Inside a small gripper, a piston in a 10 mm hard-anodised bore pulls two levers to close the fingers and pushes them to open. Datum: the piston's blind face, with the rod fully up.

The rod cover's underside is then 8.6 above it, with a 5 × 8 × 1 urethane washer to go between as a bumper. The cover guides the rod in a 5.0 bore with a U-packing. A 2.02 × 5 cross pin at 21.8 drives both levers, whose forked arms lie side by side, 2.0 thick together. Overhead, a 6 mm round recess ends at 24.5. The piston seal is 10 × 5.6 × 1.4, and an M3 bolt 5 long holds a magnet to the blind face.

At 0.5 MPa the closing side must give 29 N; pressure reaches 0.7 MPa. Plan for 1,500 a year.

Closing works on the ring between bore and rod. With a 5 mm rod that is 58.9 mm², or 29.5 N at 0.5 MPa. So the rod is 4.97 in its guide, and piston and rod are turned as one piece from 303, which needs no plating to run in the packing.

The piston is 9.9 in diameter and 3.6 high, with a 1.8 wide groove for the 1.4 seal. Above it an 8 mm neck reaches 7.6, so the bumper meets the cover exactly at the end of the stroke. The neck also gives the M3 thread its wall.

A 2.1 slot, 4.8 deep, takes both lever arms. The cheeks left beside the pin's 2 mm hole have about 3.8 mm² together, and the 41 N of closing at 0.7 MPa loads them with only 11 MPa. The rod ends at 23.7, which leaves 0.8 for the bumper to give.

The model, in FreeCAD:

```python
"""Piston rod."""

import FreeCAD as App
import Part
from FreeCAD import Vector

PITCH = {1.6: 0.35, 2.5: 0.45, 3: 0.5, 4: 0.7, 5: 0.8}
RUN_OUT = 2  # pitches of drilled hole beyond a blind thread
MOUTH = 0.25
EDGE = 0.3  # edge break and lead-in
RAMP = 0.6
BORE_D = 10
PIVOT_Z = 8.8
PISTON_Z, STROKE = -11.5, 3.15
OVERRUN = 0.2  # the end of the stroke takes up the linkage's play, so that the fingers still press at the closed gap of 11.2
PIN_RISE = (STROKE - OVERRUN) / 2  # of the rod's pin over the pivots, when open
PISTON_D, PISTON_H, NECK_D, NECK_H, ROD_D, ROD_TOP = 9.9, 3.6, 8, 7.6, 4.97, 23.7
PISTON_GROOVE_D = 5.6
PISTON_GROOVE_Z = 0.9
PISTON_GROOVE_W = 1.8
ROD_PIN_HOLE = 2
ROD_PIN_MOUTH = 0.2
ROD_SLOT_W, ROD_SLOT_DEPTH = 2.1, 4.8
BOLT_M = 3
BOLT_THREAD = 6
ROD_PIN_Z = PIVOT_Z + PIN_RISE - PISTON_Z


def drilled(d, depth):
    """A hole from the origin along +z."""
    return Part.makeCylinder(d / 2, depth)


def sunk(d, lead=MOUTH):
    """A 90 degree lead-in at the mouth of a hole."""
    return Part.makeCone(d / 2 + lead, d / 2 - lead, 2 * lead)


def tapped(m, depth, run_out=RUN_OUT, lead=MOUTH):
    """A thread at its major diameter, over the rest of its core hole."""
    return [drilled(m - PITCH[m], depth + run_out * PITCH[m]), drilled(m, depth), sunk(m, lead)]


def half_section(points):
    """The face between (diameter, z) points, to be revolved about z."""
    corners = [Vector(0, d / 2, z) for d, z in points]
    return Part.Face(Part.makePolygon(corners + corners[:1]))


def rod_profile():
    """The outside as (diameter, z), from the piston's underside up; the seal groove comes later."""
    return [(PISTON_D - 2 * EDGE, 0), (PISTON_D, EDGE), (PISTON_D, PISTON_H - EDGE), (PISTON_D - 2 * EDGE, PISTON_H), (NECK_D, PISTON_H),
            (NECK_D, NECK_H), (ROD_D, NECK_H), (ROD_D, ROD_TOP - RAMP), (ROD_D - 2 * EDGE, ROD_TOP)]


rod = half_section([(0, 0), *rod_profile(), (0, ROD_TOP)]).revolve(Vector(0, 0, 0), Vector(0, 0, 1), 360)

low, high = PISTON_GROOVE_Z, PISTON_GROOVE_Z + PISTON_GROOVE_W
groove = half_section([(PISTON_GROOVE_D, low), (BORE_D, low), (BORE_D, high), (PISTON_GROOVE_D, high)])
rod = rod.cut(groove.revolve(Vector(0, 0, 0), Vector(0, 0, 1), 360))

for tool in tapped(BOLT_M, BOLT_THREAD):
    rod = rod.cut(tool)

rod = rod.cut(Part.makeBox(ROD_SLOT_W, 2 * ROD_D, ROD_SLOT_DEPTH,
                           Vector(-ROD_SLOT_W / 2, -ROD_D, ROD_TOP - ROD_SLOT_DEPTH)))

# the pin hole runs along -x, with its seam to the side
pin_place = App.Placement(Vector(ROD_D / 2, 0, ROD_PIN_Z),
                          App.Rotation(Vector(0, 1, 0), Vector(0, 0, -1), Vector(-1, 0, 0), "ZXY"))
for tool in (drilled(ROD_PIN_HOLE, 2 * ROD_D), sunk(ROD_PIN_HOLE, ROD_PIN_MOUTH)):
    tool.Placement = pin_place
    rod = rod.cut(tool)

result = rod
Part.show(result)
```
